Inside a three-jaw air gripper, this piece turns a piston's 6.2 mm vertical stroke into 4 mm of radial jaw travel, with up to 227 N upward and 196 N downward, all of which one jaw may take. Heights are from the gripper's base, with the jaws closed: the piston's 7 mm seat for it has its floor at 18.9 mm and an M4 screw coming up through it and standing 5.3 mm above it; a bronze bush of 7 mm bore spans 30.6 to 35.6 mm, where the pocket floor begins, and an O-ring 7 x 1.5 in the 2 mm below the bush seals the rod against the cylinder's air; the pocket is 16 mm across, with a lobe 6.5 mm wide under each jaw that reaches 14.5 mm from the axis; the jaws' soles lie at 40.4 mm, and a cover closes the pocket at 51 mm. The jaws stand at 0°, 120° and 240°, each with a T-recess 6 x 2.64 mm behind a 3.2 mm neck, leaning 33° inward going up, whose outer face crosses the sole 11.1 mm from the axis. The lips on either side of the neck are 2.3 mm thick. It is lowered in from above; 1,500 a year.

Head and rod are one piece, so no joint sits between the bush and the side load. It is turned from 16MnCr5 bar, the three hooks are milled, and head and rod are case-hardened and ground.

The head is 7.8 mm high. Closed, its underside is 0.5 mm above the pocket floor; open, its top is 0.9 mm below the cover.

Each hook is 5.7 mm wide and 2.6 mm thick on a 2.8 mm web. Its back pushes the jaw out and the two inner faces pull it in. The grooves beside the web are 2.6 mm wide, to let a grinding wheel reach those faces.

The hooks must find their recesses blind, so the tips narrow from 10.8 mm radius, and a notch under each draws the jaw's lips in.

The rod is 6.97 mm in diameter and 17.2 mm long, with a 6.7 mm run-out for the wheel under the head, a tapered end that leads it into the bush and the O-ring, and an M4 thread 7 mm deep.

The part in build123d (millimetres):

```python
"""Wedge hook. z = 0 is the underside of the head; the rod hangs from it."""

from math import cos, radians, sin, tan
from build123d import *

JAW_ANGLES = (0, 120, 240)
SLOT_FLOOR = 40.4
BORE_ROOF = 27.6
STROKE = 6.2
ROD_D = 7
ROD_PLAY = 0.03
WEDGE_ANGLE = 33  # to the axis
WEDGE_D = 24
WEDGE_H = 7.8
WEDGE_Z = 36.1  # underside of the head with the jaws closed
HOOK_R = 11.1  # where the hook's back meets the slot floor's level with the jaws closed
HOOK_W = 5.7
HOOK_T = 2.6
WEB_W = 2.8
HOOK_GROOVE_W = 2.6  # groove and recess have room for a grinding wheel
HOOK_ROOT_R = 2.1
HOOK_LEAD_ANGLE = 30
HOOK_TAPER_R = 10.8  # from here the tip narrows, to find the recess
HOOK_NOTCH_R = 10.2  # the outer flank of a notch under the tip draws the jaw's lips in
HOOK_NOTCH_DEPTH = 0.75
ROD_LEAD_IN = 0.4
ROD_LEAD_IN_L = 0.8
ROD_RELIEF_D = 6.7  # run-out for the grinding wheel
ROD_RELIEF_W = 1
ROD_THREAD = 4
ROD_THREAD_DEPTH = 7
ROD_DRILL_D = 3.3
ROD_DRILL_DEPTH = 9.5
PISTON_H = 7.5
PISTON_BOSS_H = 1.9
ROD_SEAT_DEPTH = 2.5
PISTON_L = PISTON_H + PISTON_BOSS_H
PISTON_Z = BORE_ROOF - STROKE - PISTON_L  # with the jaws closed
ROD_L = WEDGE_Z - (PISTON_Z + PISTON_L - ROD_SEAT_DEPTH)
WEDGE_HOOK = (HOOK_R, SLOT_FLOOR - WEDGE_Z)  # a point (x, z) on the hook's back, at the level of the jaws' soles when closed
HANGING = (Align.CENTER, Align.CENTER, Align.MAX)
THROUGH = 30


def polar(r, angle, z=0):
    return (r * cos(radians(angle)), r * sin(radians(angle)), z)


def hook_section(hook, angle=0):
    """A plane square to a hook's slope: x runs across the hook, y out of its back, z down the slope."""
    down = polar(sin(radians(WEDGE_ANGLE)), angle, -cos(radians(WEDGE_ANGLE)))
    return Plane(polar(hook[0], angle, hook[1]), x_dir=polar(1, angle + 90), z_dir=down)


def drill_point(d, angle=118):
    return d / 2 / tan(radians(angle / 2))


def drilled(d, depth, angle=118):
    """Cuts a blind hole with the drill's point at each current location."""
    Cylinder(d / 2, depth, align=HANGING, mode=Mode.SUBTRACT)
    with Locations((0, 0, -depth)):
        Cone(0, d / 2, drill_point(d, angle), align=HANGING, mode=Mode.SUBTRACT)


with BuildPart() as wedge:
    # Three arms with tapered tips
    tip_w = HOOK_W - 2 * (WEDGE_D / 2 - HOOK_TAPER_R) * tan(radians(HOOK_LEAD_ANGLE))
    with BuildSketch() as arms:
        with PolarLocations(0, len(JAW_ANGLES)):
            Polygon((0, -HOOK_W / 2), (HOOK_TAPER_R, -HOOK_W / 2), (WEDGE_D / 2, -tip_w / 2),
                    (WEDGE_D / 2, tip_w / 2), (HOOK_TAPER_R, HOOK_W / 2), (0, HOOK_W / 2), align=None)
        fillet([v for v in arms.vertices() if Vector(v).length < HOOK_W], HOOK_ROOT_R)
        Circle(WEDGE_D / 2, mode=Mode.INTERSECT)
    extrude(amount=WEDGE_H)

    # The slanted back of each hook, and a groove on either side of its web
    for angle in JAW_ANGLES:
        with BuildSketch(hook_section(WEDGE_HOOK, angle)):
            Rectangle(2 * HOOK_W, WEDGE_H, align=(Align.CENTER, Align.MIN))
            with Locations(*[(side * (WEB_W + HOOK_W) / 2, -HOOK_T) for side in (1, -1)]):
                Rectangle(HOOK_W, HOOK_GROOVE_W, align=(Align.CENTER, Align.MAX))
        extrude(amount=THROUGH, both=True, mode=Mode.SUBTRACT)

    # Lead-in notch under each tip
    flank = HOOK_NOTCH_DEPTH / tan(radians(HOOK_LEAD_ANGLE))
    for angle in JAW_ANGLES:
        with BuildSketch(Plane.XZ.rotated((0, 0, angle))):
            Polygon((HOOK_NOTCH_R - flank, 0), (HOOK_NOTCH_R + flank, 0), (HOOK_NOTCH_R, HOOK_NOTCH_DEPTH), align=None)
        extrude(amount=HOOK_W, both=True, mode=Mode.SUBTRACT)

    # Rod, with its relief, lead-in and thread
    rod_r = (ROD_D - ROD_PLAY) / 2
    with BuildSketch(Plane.XZ):
        Polygon((0, 0), (0, -ROD_L), (rod_r - ROD_LEAD_IN, -ROD_L), (rod_r, ROD_LEAD_IN_L - ROD_L), (rod_r, -ROD_RELIEF_W),
                (ROD_RELIEF_D / 2, -ROD_RELIEF_W), (ROD_RELIEF_D / 2, 0), align=None)
    revolve(axis=Axis.Z)
    with Locations(Location((0, 0, -ROD_L), (180, 0, 0))):
        drilled(ROD_DRILL_D, ROD_DRILL_DEPTH)
        Cylinder(ROD_THREAD / 2, ROD_THREAD_DEPTH, align=HANGING, mode=Mode.SUBTRACT)

result = wedge.part
```
